This piece closes a ducted quadcopter from above and gives it its outer shape. Coordinates in mm: origin between the four rotors, z from the ground, nose −y.

- Frame below: joint at z 32, rings at (±39, ±29.5), 52 bore, 62 outside. Screws rise from it: 1.7 at (±46.5, 0), (±20, −4), (0, 41.3); one 1.2 in each ring, 28.8 from its axis.
- Propellers: 49 across, z 32 to 36.4; air enters from above.
- Camera pod: 18 wide, turning about y −39, z 38.5 from straight up to straight down, on 4 mm journals out to |x| 11.9. Its gear, 13.2 across, sits beside it at x 9.2 to 10.4.
- Servo behind it: top at z 43.2; its pinion, in line with the gear, tops at z 46.0.
- Label: 15.6 × 19.4 × 0.5, centred at y −17.8, z 48.75, falling 2.5° aft.
- Push key: 5.3 across at y −0.7, with 7.4 × 1.2 lugs topping at z 46.7; it sways 0.2.
- Guard barbs pass down the rims, 0.75 deep.
- Height limit 55; 60,000 a year; moulds without slides.

Everything faces up or down, so roof, flanks, webs and ring crowns come from one ABS injection mould that opens along z. The skin is about 1.15 mm thick, and bosses stand inside it for screws from below, so no screw shows on top. The cheeks are thicker, about 2.3 mm, with 2.7 at the journals, where bosses stand outside, and up to about 3 in their upper front corners, so they cool last and may show sink marks.

Each duct starts with a lip of 3 mm radius that leads the air in. The web between the rings sweeps up into the flank.

A slot 19.4 mm wide at its foot frees the 18 mm pod, and its rear edge stops the camera just past vertical. The cheeks beside it carry the upper halves of the 4.1 mm journal seats; the frame closes them.

The label lies in a shallow recess with extra material behind it, so the roof keeps 1.15 mm under it. This backing measures 18.3 × 22.1, which is 1.1 mm past the recess all round; if it ended only 0.5 mm outside, the roof would neck to about 0.7 mm along the rear edge. The key's hole has 0.2 mm of play all round, a conical lead-in and a slot that holds the lugs captive. Channels in the rims guide the barbs, and are backed from inside for the same reason as the recess.

The part in FreeCAD (millimetres):

```python
"""Shell. Roof, flanks, cheeks, webs and ring crowns in one moulding."""

import math
import FreeCAD as App
import Part
from FreeCAD import Vector

DRAFT = 0.75
SLOPE = math.tan(math.radians(DRAFT))
SKIN = 1.15
ROTOR_X, ROTOR_Y = 39, 29.5
BORE_R, RING_R = 26, 31
UNDERSIDE, SEAM, CROWN, HEIGHT = 28, 32, 35.2, 50
LIP_R = 3
SHOULDER_R = 1.6
WAIST_R = 2
HULL = [
    (-47.2, 0.06, 11.2, 11, 42, 0.8, 10.4, 43.5, 0.1),
    (-46.3, 0.04, 11.9, 11.7, 43.3, 0.8, 10.5, 45.8, 0.2),
    (-44.4, 0.02, 12.9, 12.6, 44.2, 0.8, 10.6, 47.6, 0.3),
    (-41, 0.01, 13.2, 12.9, 45.2, 0.8, 10.7, 48.6, 0.4),
    (-31, 0, 12.8, 12.55, 45.4, 0.8, 10.7, 49.3, 0.5),
    (-25, 0, 12.85, 12.55, 45.2, 0.8, 10.6, 49.3, 0.5),
    (-19, 0, 13, 12.6, 41.5, 2.6, 10.45, 49.1, 0.6),
    (-10, 0, 13.4, 12.9, 39, 3.5, 10.1, 48.5, 0.7),
    (0, 0, 13.6, 13.1, 37, 3.5, 9.9, 47.4, 0.9),
    (11, 0, 13.4, 12.9, 36.5, 3.5, 9.7, 45.8, 1),
    (22, 0, 12.9, 12.4, 36.5, 3, 9.4, 43.8, 1),
    (33, 0, 12.7, 12.1, 36, 2.5, 9, 41.3, 1),
    (41, -0.03, 11.9, 11.2, 35, 2, 8.5, 39.1, 0.9),
    (44.6, -0.04, 10.6, 10.1, 34.8, 1.5, 8, 37.9, 0.8),
    (46.6, -0.05, 8.4, 8.1, 34.6, 1.2, 7, 37.1, 0.6),
]
WEB_POLES, WEB_FOOT, WEB_FADE = [(9.8, 10.2), (12, 3.6), (15, 0), (22, 0)], 32, 19
ROOM_ENDS = (-29.8, 45.2)
TILT_Y = -39
TILT_Z = 38.5
SLOT_HALF, SLOT_END, BROW_Z = 9.7, -31.4, 46.5
CHEEK_BOSS = (13.45, 5.4, 41.4)
GEAR_ROOM_HALF, GEAR_ROOM_R = 10.8, 6.85
JOURNAL_SEAT_D = 4.1
JOURNAL_SEAT_END = 12.1
PANEL_Y = -17.8
PANEL_Z = 48.75
PANEL_TILT = -2.5
PANEL_SIZE = (15.6, 19.4)
PANEL_R = 2
KEY_Y, KEY_D, KEY_LINE, KEY_RELIEF = -0.7, 5.8, 0.45, 0.15
KEY_CAP_D = 5.3
KEY_RIB = 1.2
KEY_PLAY = 0.2
KEY_LUGS = (3.7, 46.7)
KEY_GUIDE = 44.2
RING_SCREW = (28.8, -47)
RING_SEAT = 29.4
RING_SPIGOT = (2.4, 31)
CLIPS, CLIP_SPAN = (-111, 47), 9
BARB = 0.75
BELLY_SCREWS = [(x, y) for y in (4, -4) for x in (-20, 20)]
WAIST_SCREWS, TAIL_SCREW, TAIL_SEAT = [(-46.5, 0), (46.5, 0)], (0, 41.3), 32.5
BOSS_D = 3.7
PILOT_D = 1.35
PILOT_TOP = 33.8
TINY_SCREW = (1.2, 4, 2.2, 0.7)
TINY_PILOT_D = 0.97
Z_AXIS = Vector(0, 0, 1)


def peg(d, z0, z1, x=0, y=0):
    """A drafted round: d across at z0, narrowing toward z1."""
    return Part.makeCone(d / 2, d / 2 - SLOPE * abs(z1 - z0), abs(z1 - z0), Vector(x, y, z0), Vector(0, 0, z1 - z0))


def pad(x0, x1, y0, y1, z0, z1):
    """A drafted block: full size at z0, narrowing up toward z1."""
    d = SLOPE * (z1 - z0)
    # A wedge narrows along y, so it is drawn lying down and then stood up
    wedge = Part.makeWedge(x0, z0, -y1, -y1 + d, x0 + d, x1, z1, -y0, -y0 - d, x1 - d)
    return wedge.rotated(Vector(0, 0, 0), Vector(1, 0, 0), 90)


def top_edges(block):
    """The top edges of a block that run along x, from front to back."""
    top = block.BoundBox.ZMax
    edges = [e for e in block.Edges if e.BoundBox.ZMin > top - 0.1 and e.BoundBox.YLength < 0.1]
    return sorted(edges, key=lambda e: e.CenterOfMass.y)


def rounded(width, length, r):
    """The outline of a rectangle about the origin, with corners of radius r."""
    x, y = width / 2 - r, length / 2 - r
    arcs = [Part.makeCircle(r, Vector(sx * x, sy * y, 0), Z_AXIS, start, start + 90)
            for sx, sy, start in ((1, 1, 0), (-1, 1, 90), (-1, -1, 180), (1, -1, 270))]
    sides = [Part.makeLine(a.Vertexes[-1].Point, b.Vertexes[0].Point) for a, b in zip(arcs, arcs[1:] + arcs[:1])]
    return Part.Wire([e for pair in zip(arcs, sides) for e in pair])


def rounded_pad(width, length, height, r, draft):
    """A drafted block on the origin with corners of radius r at its foot."""
    d = height * math.tan(math.radians(draft))
    upper = rounded(width - 2 * d, length - 2 * d, r - d).translated(Vector(0, 0, height))
    return Part.makeLoft([rounded(width, length, r), upper], True, True)


def turned(points, angle):
    """The outline (r, z) revolved about z, evenly to both sides of +x."""
    corners = [Vector(r, 0, z) for r, z in points]
    outline = Part.Face(Part.makePolygon(corners + corners[:1]))
    return outline.rotated(Vector(0, 0, 0), Z_AXIS, -angle / 2).revolve(Vector(0, 0, 0), Z_AXIS, angle)


def with_mirrored(shape, normal):
    """A shape and its mirror image across the plane through the origin."""
    # mirror applies a shape's own placement twice; a new compound has none
    return [shape, Part.Compound([shape]).mirror(Vector(0, 0, 0), normal)]


def both_sides(shape):
    return with_mirrored(shape, Vector(1, 0, 0))


def both_ends(shape):
    return with_mirrored(shape, Vector(0, 1, 0))


def at_rings(shape):
    """A shape drawn about the front left rotor's axis, at all four rings."""
    return [s for end in both_ends(shape.translated(Vector(ROTOR_X, -ROTOR_Y, 0))) for s in both_sides(end)]


def even(rows, count):
    """Rows at even steps, on curves that pass through the given ones without overshoot."""
    steps = [math.hypot(b[0] - a[0], 1.5 * max(abs(v - u) for u, v in zip(a[1:], b[1:]))) for a, b in zip(rows, rows[1:])]
    rates = [[(v - u) / h for u, v in zip(a, b)] for a, b, h in zip(rows, rows[1:], steps)]
    slopes = [rates[0], *([2 * p * q / (p + q) if p * q > 0 else 0 for p, q in zip(a, b)] for a, b in zip(rates, rates[1:])), rates[-1]]
    out = []
    for i in range(count):
        s, k = i * sum(steps) / (count - 1), 0
        while k < len(steps) - 1 and s > steps[k]:
            s, k = s - steps[k], k + 1
        t, h = s / steps[k], steps[k]
        out.append([(1 + 2 * t) * (1 - t) ** 2 * a + t * (1 - t) ** 2 * h * p + t * t * (3 - 2 * t) * b + t * t * (t - 1) * h * q
                    for a, b, p, q in zip(rows[k], rows[k + 1], slopes[k], slopes[k + 1])])
    return out


def bezier(*poles):
    curve = Part.BezierCurve()
    curve.setPoles(list(poles))
    return curve.toShape()


def hull_section(row, wall):
    """Flank, shoulder, bevel, roof edge and cambered roof, wall inside the skin."""
    y, lean, foot, shoulder_x, shoulder_z, soft, roof_x, roof_z, camber = row
    toward = lambda p, q, length: p + (q - p) * min(length / (q - p).Length, 0.45)
    flanks, corners = [], []
    for side in (1, -1):
        place = lambda x, z: Vector(side * x, y + lean * (z - SEAM), z)
        a, b = place(foot - wall, SEAM - 1 - wall), place(shoulder_x - wall, shoulder_z - 0.25 * wall)
        c, ridge = place(roof_x - 0.75 * wall, roof_z - wall), place(0, roof_z + 2 * camber - 1.04 * wall)
        b0, b1, c0, c1 = toward(b, a, soft), toward(b, c, soft), toward(c, b, 0.5), toward(c, ridge, 0.5)
        flanks.append([Part.makeLine(a, b0), bezier(b0, b, b1), Part.makeLine(b1, c0), bezier(c0, c, c1)])
        corners.append((a, c1))
    return Part.Wire([*flanks[0], bezier(corners[0][1], ridge, corners[1][1]), *flanks[1][::-1], Part.makeLine(corners[1][0], corners[0][0])])


def hull(wall=0):
    return Part.makeLoft([hull_section(row, wall) for row in even(HULL, 34)], True, False, False, 8)


def ring_pair(wall):
    """The plan of the two left rings with the web between them."""
    r, left = RING_R - wall, ROTOR_X - RING_R + wall
    # The waist is rounded by an arc that touches both rings
    reach = RING_R + WAIST_R
    waist = math.sqrt(reach ** 2 - ROTOR_Y ** 2)
    touch_x, touch_y = ROTOR_X + waist * r / reach, ROTOR_Y * (1 - r / reach)
    web = Part.makePolygon([Vector(left, ROTOR_Y, 0), Vector(left - 1, ROTOR_Y, 0), Vector(left - 1, -ROTOR_Y, 0), Vector(left, -ROTOR_Y, 0)])
    front = Part.Arc(Vector(left, -ROTOR_Y, 0), Vector(ROTOR_X, -ROTOR_Y - r, 0), Vector(touch_x, -touch_y, 0))
    middle = Part.Arc(Vector(touch_x, -touch_y, 0), Vector(ROTOR_X + waist - WAIST_R - wall, 0, 0), Vector(touch_x, touch_y, 0))
    rear = Part.Arc(Vector(touch_x, touch_y, 0), Vector(ROTOR_X, ROTOR_Y + r, 0), Vector(left, ROTOR_Y, 0))
    return Part.Face(Part.Wire([*web.Edges, front.toShape(), middle.toShape(), rear.toShape()]))


def along(edge, t):
    """The point at t of an edge, from 0 at its start to 1 at its end."""
    return edge.valueAt(edge.FirstParameter + t * (edge.LastParameter - edge.FirstParameter))


def from_rotor(edge):
    """How far the middle of an edge lies from the nearer left rotor's axis."""
    return math.hypot(along(edge, 0.5).x - ROTOR_X, abs(along(edge, 0.5).y) - ROTOR_Y)


def wing(wall=0):
    """The crowns of the left rings, with their inlet lips and the web that sweeps up to the flank."""
    sections, top, low = [], CROWN - wall, SEAM - 1.5 - wall
    for y in range(-63, 64, 7):
        fade = math.exp(-(y / WEB_FADE) ** 2)
        inward = lambda x: 0.7 * wall + (1 - fade) * max(0.55 * (x - 12), 0) + (1 - fade) ** 4 * 4
        poles = [*(Vector(x - inward(x), y, top + rise * fade) for x, rise in WEB_POLES), Vector(WEB_FOOT, y, top)]
        rest = Part.makePolygon([poles[-1], Vector(72, y, top), Vector(72, y, low), Vector(3, y, low), Vector(3, y, poles[0].z), poles[0]])
        sections.append(Part.Wire([bezier(*poles), *rest.Edges]))
    crowns = ring_pair(wall).translated(Vector(0, 0, low - 1)).extrude(Vector(0, 0, 25))
    crowns = crowns.common(Part.makeLoft(sections, True, False, False, 8))
    crowns = crowns.cut([Part.makeCylinder(BORE_R + wall, 40, Vector(ROTOR_X, y, SEAM - 20)) for y in (ROTOR_Y, -ROTOR_Y)])
    upper = lambda: [e for e in crowns.Edges if min(along(e, t).z for t in (0, 0.5, 1)) > top - 0.1]
    crowns = crowns.makeFillet(LIP_R - wall, [e for e in upper() if abs(from_rotor(e) - BORE_R - wall) < 0.01])
    outer = [e for e in upper() if from_rotor(e) > RING_R - wall - 0.01
             and (along(e, 0.5).x > ROTOR_X or abs(along(e, 0.5).y) > ROTOR_Y + 0.01)]
    return crowns.makeFillet(SHOULDER_R - wall, outer)


def camera_slot():
    slot = rounded_pad(2 * SLOT_HALF, SLOT_END + 52, HEIGHT - SEAM + 2, 1.6, DRAFT)
    return slot.translated(Vector(0, (SLOT_END - 52) / 2, SEAM - 1))


def key_mark():
    """The power symbol, sunk in the roof: an open ring round the key, and a bar across its edge."""
    r0, r1 = (KEY_D - KEY_LINE) / 2, (KEY_D + KEY_LINE) / 2
    ring = turned([(r0, KEY_GUIDE), (r1, KEY_GUIDE), (r1, KEY_GUIDE + 8), (r0, KEY_GUIDE + 8)], 290)
    ring = ring.rotated(Vector(0, 0, 0), Z_AXIS, 90).translated(Vector(0, KEY_Y, 0))
    bar = Part.makeBox(KEY_LINE, 0.7 * KEY_D, 8, Vector(-KEY_LINE / 2, KEY_Y - KEY_D / 4 - 0.35 * KEY_D, KEY_GUIDE))
    return ring.fuse(bar).cut(hull().translated(Vector(0, 0, -KEY_RELIEF)))


def at_ring_screws(shape):
    """A shape drawn at RING_SCREW's radius on +x, at the screw of each ring."""
    return at_rings(shape.rotated(Vector(0, 0, 0), Z_AXIS, RING_SCREW[1]))


boss_x, boss_width, boss_top = CHEEK_BOSS
room = hull(SKIN).common(pad(-20, 20, *ROOM_ENDS, SEAM - 3, HEIGHT + 4))
gear_room = pad(-GEAR_ROOM_HALF, GEAR_ROOM_HALF, TILT_Y - GEAR_ROOM_R - 0.1, ROOM_ENDS[0] + 1, SEAM - 1, BROW_Z)
gear_room = gear_room.makeFillet(GEAR_ROOM_R, top_edges(gear_room)[:1])
mark = key_mark()

shell = hull().fuse(both_sides(wing()))
# Bosses on the cheeks, over the trunnion seats
cheek_boss = pad(-boss_x, boss_x, TILT_Y - boss_width / 2, TILT_Y + boss_width / 2, SEAM + 1, boss_top)
shell = shell.fuse(cheek_boss.makeFillet(2.4, top_edges(cheek_boss)))
shell = shell.common(Part.makeBox(200, 200, HEIGHT, Vector(-100, -100, SEAM)))
shell = shell.cut(room)
shell = shell.cut(both_sides(wing(SKIN)))

# Channels that guide the barbs of the guards past the rim, backed from inside
floor = RING_R - BARB - 0.02
backing = turned([(floor - SKIN, SEAM), (floor + 0.1, SEAM), (floor + 0.1, CROWN - 0.9), (floor - SKIN - 0.03, CROWN - 0.9)], CLIP_SPAN + 4)
channel = turned([(floor, SEAM - 1), (RING_R + 1, SEAM - 1), (RING_R + 1, CROWN), (floor - 0.06, CROWN)], CLIP_SPAN - 0.5)
shell = shell.fuse([s for angle in CLIPS for s in at_rings(backing.rotated(Vector(0, 0, 0), Z_AXIS, angle))])
shell = shell.cut([s for angle in CLIPS for s in at_rings(channel.rotated(Vector(0, 0, 0), Z_AXIS, angle))])

# Slot for the camera, with room for its gear and seats for its journals
shell = shell.cut(camera_slot())
shell = shell.cut(gear_room)
seat = pad(-JOURNAL_SEAT_END - 0.1, JOURNAL_SEAT_END + 0.1, TILT_Y - JOURNAL_SEAT_D / 2 - 0.12, TILT_Y + JOURNAL_SEAT_D / 2 + 0.12, SEAM - 1, TILT_Z + JOURNAL_SEAT_D / 2)
shell = shell.cut(seat.makeFillet(JOURNAL_SEAT_D / 2, top_edges(seat)))

# Recess for the panel, backed from inside to 1.1 past its edge, so that the roof doesn't neck there
panel = App.Placement(Vector(0, PANEL_Y, PANEL_Z), App.Rotation(Vector(1, 0, 0), PANEL_TILT)).toMatrix()
panel_back = Part.Face(rounded(PANEL_SIZE[0] + 2.7, PANEL_SIZE[1] + 2.7, PANEL_R + 0.6)).extrude(Vector(0, 0, SKIN + 0.05))
shell = shell.fuse(panel_back.translated(Vector(0, 0, -SKIN)).transformed(panel))
recess = rounded_pad(PANEL_SIZE[0] + 0.5, PANEL_SIZE[1] + 0.5, 3, PANEL_R + 0.25, -10)
shell = shell.cut(recess.transformed(panel))

# Guide of the power key, with a lead-in and a slot for its lugs; it leaves the key free to sway
shell = shell.fuse(peg(KEY_CAP_D + 2.4, KEY_LUGS[1] + 0.9, KEY_GUIDE, 0, KEY_Y))
shell = shell.cut(peg(KEY_CAP_D + 2 * KEY_PLAY + 0.08, KEY_GUIDE - 0.1, HEIGHT, 0, KEY_Y))
shell = shell.cut(pad(-KEY_LUGS[0] - 0.5, KEY_LUGS[0] + 0.5, KEY_Y - KEY_RIB / 2 - 1.5 * KEY_PLAY, KEY_Y + KEY_RIB / 2 + 1.5 * KEY_PLAY, KEY_GUIDE - 0.1, KEY_LUGS[1] + KEY_PLAY))
shell = shell.cut(Part.makeCone(KEY_CAP_D / 2 + KEY_PLAY + 0.5, KEY_CAP_D / 2, KEY_PLAY + 0.5, Vector(0, KEY_Y, KEY_GUIDE - 0.1)))
shell = shell.cut(mark)

# Screw bosses
shell = shell.fuse([*(peg(BOSS_D, CROWN - 0.5, UNDERSIDE + SKIN, *p) for p in WAIST_SCREWS),
                    *(peg(BOSS_D, CROWN, UNDERSIDE + SKIN, *p) for p in BELLY_SCREWS[2:]),
                    peg(BOSS_D + 0.05, 41, TAIL_SEAT + SKIN, *TAIL_SCREW).common(hull(SKIN / 2))])
shell = shell.cut([*(peg(PILOT_D + 0.03, UNDERSIDE, PILOT_TOP, *p) for p in (*WAIST_SCREWS, *BELLY_SCREWS[2:])),
                   peg(PILOT_D + 0.03, TAIL_SEAT, TAIL_SEAT + 5.7, *TAIL_SCREW)])
spigot_d, spigot_foot = RING_SPIGOT
shell = shell.fuse(at_ring_screws(turned([(BORE_R + 0.7, SEAM), (RING_R - 0.6, SEAM), (RING_R - 1, CROWN - 0.7), (BORE_R + 1.8, CROWN - 0.7), (BORE_R + 0.7, CROWN - 2)], 6.5)))
shell = shell.fuse(at_ring_screws(peg(spigot_d, SEAM + 0.5, spigot_foot, RING_SCREW[0])))
shell = shell.cut(at_ring_screws(peg(TINY_PILOT_D + 0.05, spigot_foot - 0.5, RING_SEAT + TINY_SCREW[1] + 0.6, RING_SCREW[0])))

result = shell.removeSplitter()
Part.show(result)
```
